The touchscreen head of a serving robot needs a rear cover. Its front half is 184 × 276 mm with 40 mm corners and has bosses for 3.5 mm thread-forming screws at (±80, 100) and (±80, -25) from the centre, level with the parting plane. Outside, 16 mm behind that plane, a 4 mm steel bracket carries the head by four M4 threads at (±38, -76 ± 10); inside, a 4 mm aluminium plate lies against the cover, takes the same screws, and is also held at (±30, 55 ± 35). Bracket and plate share a 52 × 18 mm cable opening at (0, -76) with 6 mm corners and bare edges. People press the screen with up to 110 N, and the head is seen from behind and wiped wet. Plan for 2,000 a year.

The cover is seen, holds screws and must stand knocks, so it is moulded in PC-ABS, 2.5 mm thick. It does not carry the head by itself. A push on the screen comes in at its rim; the floor passes it through the screws to the inner plate, which takes it down to the bracket.

The four closing screws come from behind. Each stands in a well 8.5 mm wide and 13.5 mm deep, which brings the screw's seat within 2.5 mm of the front half's boss. Short screws then do, and their heads lie deep in the wells.

Round the cable opening a sleeve stands out 4 mm on both sides of the floor, as far as the metal is thick. It lines the cut edges, so the cables touch only plastic. The rear edge is rounded at 14 mm, which wipes clean. Everything draws in one direction, and the mould needs no slide.

CAD program (CadQuery, mm):

```python
"""Head back. z points the way the screen faces and starts at the screen's face, so the parting plane lies at z = -26."""

import cadquery as cq

SIDES = (-1, 1)


def four(x, y, about=(0, 0)):
    return [(about[0] + i * x, about[1] + j * y) for j in SIDES for i in SIDES]


def pair(x, y):
    return [(-x, y), (x, y)]


WALL = 2.5
DRAFT = 1
CLEAR = {3: 3.4, 3.5: 3.9, 4: 4.5, 5: 5.5, 6: 6.6}  # ISO 273 medium
HEAVY_T = 4
HEAD_W, HEAD_H, HEAD_R, HEAD_T, BEZEL_T, BACK_R = 184, 276, 40, 42, 26, 14
HEAD_SCREWS = pair(80, 100) + pair(80, -25)
HEAD_BOLTS = four(38, 10, (0, -76))
HEAD_WAY, HEAD_WAY_Y = (52, 18), -76
HEAD_FLOOR = WALL - HEAD_T
HEAD_PLATE_TOP = HEAD_FLOOR + HEAVY_T
SPINE_SCREWS = four(30, 35, (0, 55))


def block(w, h, r, start, end, y=0):
    """A drafted block with rounded corners along z, w x h at its root (start) and smaller at its tip."""
    plane = cq.Plane((0, y, start), (1, 0, 0), (0, 0, 1 if end > start else -1))
    profile = cq.Sketch().rect(w, h).vertices().fillet(r)
    return cq.Workplane(plane).placeSketch(profile).extrude(abs(end - start), taper=DRAFT)


def pegs(spots, d, start, end):
    """Bosses or core pins along z, d across at their root (start) and thinner at their tip."""
    return cq.Workplane("XY", origin=(0, 0, start)).pushPoints(spots).circle(d / 2).extrude(end - start, taper=DRAFT)


def holes(spots, d, start, end):
    """Cutters for plain holes."""
    return cq.Workplane("XY", origin=(0, 0, start)).pushPoints(spots).circle(d / 2).extrude(end - start)


def head_way(inset, start, end):
    return block(HEAD_WAY[0] - 2 * inset, HEAD_WAY[1] - 2 * inset, 6 - inset, start, end, HEAD_WAY_Y)


def head_half(inset, depth, edge):
    """A body from the head's parting line back (depth < 0), with a rounded edge."""
    half = block(HEAD_W - 2 * inset, HEAD_H - 2 * inset, HEAD_R - inset, -BEZEL_T, -BEZEL_T + depth)
    return half.faces("<Z").edges().fillet(edge)


depth = BEZEL_T - HEAD_T
wells = pegs(HEAD_SCREWS, 12.5, -HEAD_T, -BEZEL_T).intersect(
    head_half(WALL / 2, depth + WALL / 2, BACK_R - WALL / 2)
)
back = (
    head_half(0, depth, BACK_R)
    .cut(head_half(WALL, depth + WALL, BACK_R - WALL))
    .union(wells)
    .cut(pegs(HEAD_SCREWS, 8.5, -HEAD_T, -BEZEL_T - WALL))
    .cut(holes(HEAD_SCREWS, CLEAR[3.5], -BEZEL_T - WALL, -BEZEL_T))
    .cut(holes(HEAD_BOLTS, CLEAR[4], -HEAD_T, HEAD_FLOOR))
)
for z, way in ((-HEAD_T, -1), (HEAD_FLOOR, 1)):  # a sleeve that keeps the cables off the metal's edges
    back = back.union(head_way(0.3, z, z + way * HEAVY_T))
back = back.cut(head_way(1.6, HEAD_PLATE_TOP, HEAD_PLATE_TOP - WALL - 2 * HEAVY_T))
back = back.cut(holes(SPINE_SCREWS, CLEAR[4], -HEAD_T, HEAD_FLOOR))

result = back
```
